This part turns the horn of a micro servo. Sizes in mm; z from the underside of its bearing.

- Bearing 5 x 8 x 2, inner ring 5.8 across. The cover's opening above is 5.2 across, up to z 3.0.
- Horn: 20-tooth spline 4.9 across, z 3.8 to 6.9; M2.5 centre screw.
- Driven by a 9-tooth pinion, module 0.3, shift 0.55, tip 3.54, 20 degrees, 5.7 away, z -4.4 to -0.2. Reduction 3.11.
- A running gear ends at z -4.1 below.
- A 1.398 shaft enters from below to z -0.8, with a flat 0.45 off centre over its last 1.2. It is bonded and must keep its angle: at mid-travel its flat faces 90 degrees anticlockwise from the pinion, seen from above.
- Travel ±60 degrees. At ±70 it must meet a fixed block, 24 degrees wide, inner radius 4.05, z -4.0 to 0, opposite the pinion. The room there is 9.5 across.
- 0.31 N m, 31 N on the horn, 5 N of pull.
- 100,000 a year.

The gear never makes a full turn, so it is a 196 degree sector, and the missing part makes room for the stop block. Shoulders of radius 4.6 mm overlap the block by 0.55 mm, while the back, at 3.4 mm, passes inside it.

Teeth, journal and spline are metal injection moulded in one piece of 16MnCr5, so no joint carries the 0.31 N m. The teeth follow a 28-tooth wheel with a 3.8 mm face. They carry 0.31 / 0.00431 = 72 N, so they are case hardened; the rest stays tough, and its thread is tapped soft.

The journal is ground to 4.995 mm. Below it, a 5.7 mm shoulder bears on the inner ring only and takes the pull, with 0.05 mm of end play.

The lower shaft's socket is round where it guides and has a flat at its end, which sets the angle. The M2.5 thread is 4.5 mm deep, and its drilling stops 2.1 mm above that socket. The wheel is cored from below.

The part in FreeCAD (millimetres):

```python
"""Output gear. Sector, journal and spline in one piece. The middle of its sector points to -x, and the flat of its socket lies toward -y.
The part's z = 0 is the sector's underside, 4 mm below the underside of the bearing; the constants ending in _Z are heights above the servo's underside."""

import FreeCAD as App
import Part
from FreeCAD import Vector
from math import acos, cos, pi, radians, sin, tan

LEAD_IN = 0.2
PIN_CENTRES, MOTOR_CENTRES = 5.7, 5.31  # output to gear pin, gear pin to motor
TRAVEL = 120
STAGES = {
    1: dict(pinion=9, wheel=50, module=0.18, centres=MOTOR_CENTRES, shift=0.5, tips=(2.1, 9.18), face=0.8, backlash=0.04),
    2: dict(pinion=11, wheel=45, module=0.2, centres=PIN_CENTRES, shift=0.65, tips=(2.78, 9.36), face=1.0, backlash=0.03),
    3: dict(pinion=12, wheel=44, module=0.2, centres=PIN_CENTRES, shift=0.65, tips=(2.98, 9.14), face=1.8, backlash=0.01),
    4: dict(pinion=9, wheel=28, module=0.3, centres=PIN_CENTRES, shift=0.55, tips=(3.54, 9.0), face=3.8, backlash=0.01),
}
PRESSURE_ANGLE = 20
CEILING_Z = 24.7
WHEEL_Z = {1: 16.1, 2: 17.15, 3: 18.5, 4: 20.7}  # undersides
OUTPUT_END_PLAY = 0.05
RUNNING_PLAY = 0.005  # of ground journals in the bearings and the potentiometer
GEAR_PLAY = 0.012  # of the compound gears, 0.01 to 0.02: bores sized to H6 before hardening, on axles ground to h5
GLUE_PLAY = 0.02  # of the seats that take retaining compound
AXLE_BORE = 1.41
BREAK = 0.1
CORE_HUB_D, CORE_DRAFT = 2.8, 2  # the wheels are cored from below, between hub and rim
CORES = {1: (7.4, 0.3), 2: (7.4, 0.5), 3: (7.0, 1.0), 4: (5.6, 2.7)}  # diameter and depth
UPPER_BEARING = (5.0, 8.0, 2.0, 5.8)  # MR85, open
INNER_SHAFT_TOP = 23.9
AXLE_D = AXLE_BORE - GEAR_PLAY
TOP_FLAT_L = 1.2
TOP_FLAT_OFF = 0.45
STOP_AT = TRAVEL / 2 + 10
BLOCK_ANGLE = 24
SHOULDER_ANGLE, SHOULDER_R, SECTOR_BACK_R = 14, 4.6, 3.4
SECTOR_ANGLE = 360 - BLOCK_ANGLE - 2 * STOP_AT
TIP_Z = 31.6
SPLINE_D, SPLINE_L, SPLINE_TEETH, SPLINE_CHAMFER = 4.9, 3.1, 20, 0.3
SPLINE_ROOT_D, SPLINE_LAND = 4.2, 0.12
NECK_D, NECK_Z = 4.15, 27.4
HORN_THREAD_D = 2.5
HORN_MOUTH_D = 2.9
HORN_THREAD_L, HORN_DRILL_D, HORN_DRILL_L = 4.5, 2.05, 5.6
JOURNAL_D = UPPER_BEARING[0] - RUNNING_PLAY
SHOULDER_D = 5.7  # under the bearing's inner ring
ORIGIN, UP = Vector(0, 0, 0), Vector(0, 0, 1)


def polar(radius, angle):
    return Vector(radius * cos(angle), radius * sin(angle), 0)


def half_section(points):
    """The half section through (radius, z) points, to be revolved about z."""
    corners = [Vector(r, 0, z) for r, z in points]
    return Part.Face(Part.makePolygon(corners + corners[:1]))


def wedge(radius, angle, toward):
    """A slice of a disc, angle wide, whose middle points toward the given direction; both in degrees."""
    ends = [polar(radius, radians(toward + k * angle / 2)) for k in (-1, 0, 1)]
    outline = [Part.LineSegment(ends[2], ORIGIN), Part.LineSegment(ORIGIN, ends[0]), Part.Arc(*ends)]
    return Part.Face(Part.Wire([curve.toShape() for curve in outline]))


def involute(angle):
    return tan(angle) - angle


def toothed(teeth, module, shift, tip_d, reach_r, thinning=0.0):
    """An involute spur outline, with one tooth centred on +x. The flanks run down to reach_r, as far as the mate's tips come, and meet in a full round."""
    pitch_r, tip_r, alpha = module * teeth / 2, tip_d / 2, radians(PRESSURE_ANGLE)
    base_r, step = pitch_r * cos(alpha), 2 * pi / teeth
    thickness = module * (pi / 2 + 2 * shift * tan(alpha)) - thinning

    def roll(r):
        return acos(base_r / r)

    def half_angle(r):
        return thickness / (2 * pitch_r) + involute(alpha) - involute(roll(r))

    foot_r = max(base_r, reach_r)
    flank = [foot_r + (tip_r - foot_r) * share for share in (0, 0.12, 0.35, 0.65, 1)]
    foot = half_angle(foot_r)
    # Lowest point of the round, which is tangent to the flanks
    half_gap = step / 2 - foot
    turn = pi / 2 - half_gap - roll(foot_r)
    root_r = foot_r * cos(half_gap) - foot_r * sin(half_gap) * tan(turn / 2)

    outline = []
    for k in range(teeth):
        at = k * step
        for part in (flank[:3], flank[2:]):
            outline.append(Part.Arc(*[polar(r, at - half_angle(r)) for r in part]))
        outline.append(Part.Arc(*[polar(tip_r, at + side * half_angle(tip_r)) for side in (-1, 0, 1)]))
        for part in (flank[2:], flank[:3]):
            outline.append(Part.Arc(*[polar(r, at + half_angle(r)) for r in reversed(part)]))
        outline.append(Part.Arc(polar(foot_r, at + foot), polar(root_r, at + step / 2), polar(foot_r, at + step - foot)))
    return Part.Face(Part.Wire([arc.toShape() for arc in outline]))


def wheel_outline(n):
    """Its profile shift is what the centre distance leaves after the pinion's."""
    stage, alpha = STAGES[n], radians(PRESSURE_ANGLE)
    teeth, (pinion_d, wheel_d) = stage["pinion"] + stage["wheel"], stage["tips"]
    working = acos(stage["module"] * teeth / 2 * cos(alpha) / stage["centres"])
    shift = teeth * (involute(working) - involute(alpha)) / (2 * tan(alpha)) - stage["shift"]
    return toothed(stage["wheel"], stage["module"], shift, wheel_d, stage["centres"] - pinion_d / 2, stage["backlash"])


def coring(n):
    """The ring that is cored out of the underside of stage n's wheel."""
    diameter, depth = CORES[n]
    lean = depth * tan(radians(CORE_DRAFT))
    section = half_section([(CORE_HUB_D / 2, 0), (diameter / 2, 0), (diameter / 2 - lean, depth), (CORE_HUB_D / 2 + lean, depth)])
    core = section.revolve(ORIGIN, UP, 360)
    rims = [e for e in core.Edges if isinstance(e.Curve, Part.Circle) and abs(e.CenterOfMass.z - depth) < 1e-4]
    return core.makeFillet(LEAD_IN, rims)


def spline_outline():
    """Corners of the spline's V teeth, anticlockwise."""
    step, land = 2 * pi / SPLINE_TEETH, SPLINE_LAND / SPLINE_D
    return [polar(d / 2, k * step + a) for k in range(SPLINE_TEETH)
            for d, a in ((SPLINE_D, -land), (SPLINE_D, land), (SPLINE_ROOT_D, step / 2 - land), (SPLINE_ROOT_D, step / 2 + land))]


def output_profile():
    """(radius, z) of the output gear from its bearing shoulder up: journal, neck, spline."""
    journal_r, neck_r, spline_r, spline_z, c = JOURNAL_D / 2, NECK_D / 2, SPLINE_D / 2, TIP_Z - SPLINE_L, SPLINE_CHAMFER
    points = [(journal_r, CEILING_Z - OUTPUT_END_PLAY), (journal_r, NECK_Z - c), (journal_r - BREAK, NECK_Z), (neck_r, NECK_Z),
              (neck_r, spline_z - c), (spline_r, spline_z), (spline_r, TIP_Z - c), (spline_r - c, TIP_Z)]
    return [(r, z - WHEEL_Z[4]) for r, z in points]


face, outer = STAGES[4]["face"], output_profile()
shoulder_z, neck_z, top = outer[0][1], NECK_Z - WHEEL_Z[4], TIP_Z - WHEEL_Z[4]
socket_r, socket_depth = (AXLE_D + GLUE_PLAY) / 2, INNER_SHAFT_TOP - WHEEL_Z[4]

# Spline and neck, then the journal
corners = spline_outline()
spline = Part.Face(Part.makePolygon(corners + corners[:1])).extrude(Vector(0, 0, top - neck_z))
spline.translate(Vector(0, 0, neck_z))
gear = spline.fuse(Part.makeCylinder(UPPER_BEARING[0] / 2, neck_z))
gear = gear.common(half_section([(0, shoulder_z), *outer, (0, top)]).revolve(ORIGIN, UP, 360))

# Sector with its stop shoulders, and the shoulder for the bearing
wheel = wheel_outline(4).extrude(Vector(0, 0, face)).rotated(ORIGIN, UP, 180 / STAGES[4]["wheel"])
teeth = wheel.common(wedge(2 * SHOULDER_R, SECTOR_ANGLE - SHOULDER_ANGLE, 180).extrude(Vector(0, 0, face)))
sector = [teeth, Part.makeCylinder(SECTOR_BACK_R, face)]
for side in (-1, 1):
    shoulder = wedge(SHOULDER_R, SHOULDER_ANGLE, 180 + side * (SECTOR_ANGLE - SHOULDER_ANGLE) / 2)
    sector.append(shoulder.extrude(Vector(0, 0, face)))
sector.append(Part.makeCylinder(SHOULDER_D / 2, shoulder_z))
gear = gear.multiFuse(sector).removeSplitter()
gear = gear.cut(coring(4))

# Socket of the inner shaft: round where it guides, with a flat at its end
flat = Part.makeBox(2 * AXLE_BORE, AXLE_BORE, TOP_FLAT_L,
                    Vector(-AXLE_BORE, -TOP_FLAT_OFF - GLUE_PLAY / 2 - AXLE_BORE, socket_depth - TOP_FLAT_L + BREAK))
gear = gear.cut(Part.makeCylinder(socket_r, socket_depth).cut(flat))
gear = gear.cut(Part.makeCone(socket_r + BREAK, socket_r, BREAK))

# Thread of the horn screw
mouth_depth = (HORN_MOUTH_D - HORN_THREAD_D) / 2
gear = gear.cut(Part.makeCylinder(HORN_DRILL_D / 2, HORN_DRILL_L, Vector(0, 0, top - HORN_DRILL_L)))
gear = gear.cut(Part.makeCylinder(HORN_THREAD_D / 2, HORN_THREAD_L, Vector(0, 0, top - HORN_THREAD_L)))
gear = gear.cut(Part.makeCone(HORN_THREAD_D / 2, HORN_MOUTH_D / 2, mouth_depth, Vector(0, 0, top - mouth_depth)))

result = gear.removeSplitter()
Part.show(result)
```
